- Outer wall of a trough in which a robot's leads roll round its elbow.
- Datum: the elbow axis and the outer face of a hub's seat, levels counted outward, angles from forward through up.
- The leads form a bundle 26 mm thick, its middle at radius 151 and level 4. They turn back in a U, whose start travels from 4° to 210°. Their clamp sits at 0° and is 18 mm wide.
- Fixing: M6 threads in the hub on a 200 mm circle, at 22.5° and every 45° on, under a 3 mm cover.
- The trough's curved floor, radius 135 to 137, and roof, 165 to 167, end against this wall.
- Load: the leads' weight. Painted, under a cloth cover.
- 60 a year.

This is a flat wall with almost no load, so 2 mm S235, laser-cut, is enough and welds to the floor and roof.

Its inner face stands at level 18. The bundle reaches 4 + 13 = 17, so the leads have 1 mm to roll freely without climbing over one another. Spacers between cover and wall bridge the gap at the screws.

The plate is a sector from 10° to 210°. It starts just clear of the clamp and ends where the U's travel ends. Inward it reaches radius 88, which puts 12 mm of metal inside the screw circle. Outward it stops at 169, 2 mm past the roof, and that ledge takes a fillet weld from outside, where no weld can chafe the leads. Five plain 6.6 mm holes match the hub's threads.

The part in build123d (millimetres):

```python
"""Trough side."""

import math
from bisect import bisect
from itertools import accumulate
from typing import NamedTuple
from build123d import *

ARM_LENGTH = 1150
DRAFT = 1.5
ORING_CORD = 3
GLAND_WIDE = 4
GLAND_DEEP = 2.4
PITCH = {3: 0.5, 4: 0.7, 5: 0.8, 6: 1, 8: 1.25, 10: 1.5, 12: 1.75, 16: 2, 20: 2.5}
TAP_DRILL = {3: 2.5, 4: 3.3, 5: 4.2, 6: 5, 8: 6.8, 10: 8.5, 12: 10.2, 16: 14, 20: 17.5}
CLEAR = {3: 3.4, 4: 4.5, 5: 5.5, 6: 6.6, 8: 9, 10: 11, 12: 13.5, 16: 17.5, 20: 22}
CUT = Mode.SUBTRACT


def point(way, level, at=(0, 0)):
    across = list(at)
    across.insert("XYZ".index(way[-1]), level)
    return Vector(*across)


def sign(way):
    return -1 if way[0] == "-" else 1


def facing(way, level, at=(0, 0)):
    return Plane(point(way, level, at), x_dir=point(way, 0, (1, 0)), z_dir=point(way, sign(way)))


def polar(r, angle, at=(0, 0)):
    return at[0] + r * math.cos(math.radians(angle)), at[1] + r * math.sin(math.radians(angle))


def circle_of(d, count, first=0, at=(0, 0)):
    return [polar(d / 2, first + 360 * k / count, at) for k in range(count)]


def span(u0, v0, u1, v1):
    return [(u0, v0), (u1, v0), (u1, v1), (u0, v1)]


def figure(plane, spots, r=0):
    """A sketch through spots in the plane's own coordinates; a spot's third number is its corner radius."""
    with BuildSketch(plane) as sketch:
        with BuildLine():
            Polyline([spot[:2] for spot in spots], close=True)
        make_face()
        for spot in spots:
            if radius := spot[2] if len(spot) > 2 else r:
                fillet(sketch.vertices().sort_by_distance((*spot[:2], 0))[0], radius)
    return sketch.sketch


def plug(way, level, at, section):
    """The room that a round cut takes; section is (radius, depth below level)."""
    plane = facing(way, level, at)
    wire = Wire.make_polygon([plane.from_local_coords((r, 0, -depth)) for r, depth in [(0, section[0][1]), *section, (0, section[-1][1])]])
    return Solid.revolve(Face(wire), 360, Axis(plane.origin, plane.z_dir))


class Gland(NamedTuple):
    """An O-ring's groove in a face; d is its middle."""
    way: str
    level: float
    d: float
    at: tuple = (0, 0)
    depth: float = GLAND_DEEP

    def room(self):
        outer, inner = (plug(self.way, self.level, self.at, [(r, 0), (r, self.depth)]) for r in ((self.d + GLAND_WIDE) / 2, (self.d - GLAND_WIDE) / 2))
        return outer.cut(inner).solids()


class Holes(NamedTuple):
    """kind: drill, sink (a counterbore), ream, or tap (d and depth are the thread's)."""
    way: str
    level: float
    spots: list
    d: float
    depth: float
    kind: str = "drill"
    fine: float = 0  # a fine thread's pitch
    passage: float = 0  # how far the tap drill goes on, if it opens a way

    def drilled(self):
        if self.kind == "tap":
            return self.d - self.fine if self.fine else TAP_DRILL[self.d], self.passage or self.depth + 3 * (self.fine or PITCH[self.d])
        return self.d - 0.2 * (self.kind == "ream"), self.depth

    def room(self):
        core, deep = self.drilled()
        section = [(self.d / 2, 0), (self.d / 2, self.depth)] + [(core / 2, self.depth), (core / 2, deep)] * (deep > self.depth)
        return [plug(self.way, self.level, spot, section) for spot in self.spots]


def tapped(way, level, spots, size, depth):
    return Holes(way, level, spots, size, depth, "tap")


def grease_ports(way, level, spots, passage):
    """For taper plugs M10 x 1; each chamber has one to fill it and one to vent it."""
    return Holes(way, level, spots, 10, 11, "tap", 1, passage)


def clear(way, level, spots, size, depth):
    return Holes(way, level, spots, CLEAR[size], depth)


def machine(*cuts):
    add([room for cut in cuts for room in cut.room()], mode=CUT)


def section(z, y0, y1, half, n):
    """A link's outline across Z: y0 to y1 wide, half each way along X, as full as n (2 an ellipse, 6 nearly square), drafted from x = 0."""
    y, wide, edges = (y0 + y1) / 2, (y1 - y0) / 2, []
    for high in (half, -half):
        lean = math.tan(math.radians(DRAFT)) * half
        turns = [k * math.pi / 400 for k in range(401)]
        rise = [abs(math.sin(t)) ** (2 / n) if 0 < k < 400 else 0 for k, t in enumerate(turns)]
        fine = [Vector(high * r, y + (wide - lean * r) * math.copysign(abs(math.cos(t)) ** (2 / n), math.cos(t)), z) for t, r in zip(turns, rise)]
        run = [0, *accumulate((b - a).length for a, b in zip(fine, fine[1:]))]
        spots = [(bisect(run, s := run[-1] * k / 16) - 1, s) for k in range(1, 16)]
        points = [fine[0], *(fine[i] + (fine[i + 1] - fine[i]) * ((s - run[i]) / (run[i + 1] - run[i])) for i, s in spots), fine[-1]]
        ways = [Vector(way * high, -lean, 0).normalized() * (run[-1] / 16) for way in (1, -1)]
        edges.append(Edge.make_spline(points, ways, parameters=list(range(17)), scale=False))
    return Wire(edges)


class Cycloidal(NamedTuple):
    """A cycloidal reducer with its output face on z = 0 and its input toward +Z."""
    name: str
    ratio: float
    output: float
    body: float
    flange: float
    pilot: float
    levels: tuple  # the flange's two faces, and the far end
    bore: float
    case_screws: tuple  # circle, count, size
    output_screws: tuple
    dowel: tuple  # diameter, length
    grease_way: float  # its distance from the axis; it runs through the carrier's plates and both discs
    kg: float

    def case_spots(self, at=(0, 0)):
        return circle_of(*self.case_screws[:2], 180 / self.case_screws[1], at)

    def output_spots(self, at=(0, 0)):
        return circle_of(*self.output_screws[:2], 15, at)

    def output_holes(self):
        return tapped("-Z", 0, self.output_spots(), self.output_screws[2], 24)

    def dowel_spot(self, at=(0, 0)):
        return polar(self.output_screws[0] / 2, 0, at)

    def races(self):
        return 14, self.levels[2] - 20

    def discs(self):
        return 34, (self.levels[2] + 10) / 2 + 0.5

    def ring_level(self):
        return self.levels[1] + 8

    def ring_bore(self):
        return self.pilot - 2 * GLAND_DEEP


ELBOW_REDUCER = Cycloidal("cycloidal reducer 1078 Nm 161:1 with main bearings", 161, 150, 200, 244, 200, (36, 58, 76), 28, (224, 12, 10), (116, 12, 12), (8, 20), 40, 17)
LOOP_CLAMP = 26


def clamp_eye(bore):
    """The eye's middle: from the screw, above the seat."""
    return bore / 2 + 15, bore / 2 + 4


class Hub(NamedTuple):
    z: float
    r: float
    rim: float  # level of the skirt that hides the reducer's screws
    output: float  # level of the reducer's output face
    wall: float
    back: float
    mouth: float
    unit: Cycloidal

    def cover_spots(self, at=(0, 0)):
        return circle_of(self.mouth + 24, 8, 22.5, at)

    def port(self):
        """The reducer is filled from its output side, so that fresh grease drives the old through the discs to the motor's side"""
        return grease_ports("-Y", self.output - self.wall, [(0, self.z - self.unit.grease_way)], self.wall + 1)

    def port_gland(self):
        return Gland("+Y", self.output, PORT_RING + ORING_CORD, self.port().spots[0])


ELBOW_SEAT = -120
UPPER_HUB = Hub(ARM_LENGTH, 132, -146, ELBOW_SEAT - ELBOW_REDUCER.levels[1], 20, -250, 176, ELBOW_REDUCER)
PORT_RING = 12
LOOP_PAD_LEVEL = 134
LOOP_R, LOOP_LEGS = LOOP_PAD_LEVEL + clamp_eye(LOOP_CLAMP)[1], (-254, -111)  # the bundle's middle: from axis 3, and the levels of its two legs
TROUGH_WALL, TROUGH_HALF, TROUGH_ANGLES, TROUGH_FOOT = 2, LOOP_CLAMP / 2 + 1, (10, 210), 88
TROUGH_RADII, TROUGH_LEVELS = (LOOP_R - TROUGH_HALF - TROUGH_WALL, LOOP_R + TROUGH_HALF), (-112, UPPER_HUB.back - LOOP_LEGS[0] + TROUGH_HALF)  # inside its floor and its roof; its rim and its side
TROUGH_SPOTS = UPPER_HUB.cover_spots()[:5]


def trough_sector(inner, outer, start, end):
    revolve(figure(Plane.XZ.rotated((0, 0, TROUGH_ANGLES[0])), span(inner, start, outer, end)), Axis.Z, TROUGH_ANGLES[1] - TROUGH_ANGLES[0])


side = TROUGH_LEVELS[1]
with BuildPart() as plate:
    trough_sector(TROUGH_FOOT, TROUGH_RADII[1] + TROUGH_WALL + 2, side, side + TROUGH_WALL)
    machine(clear("+Z", side + TROUGH_WALL, TROUGH_SPOTS, 6, TROUGH_WALL))

result = plate.part
```
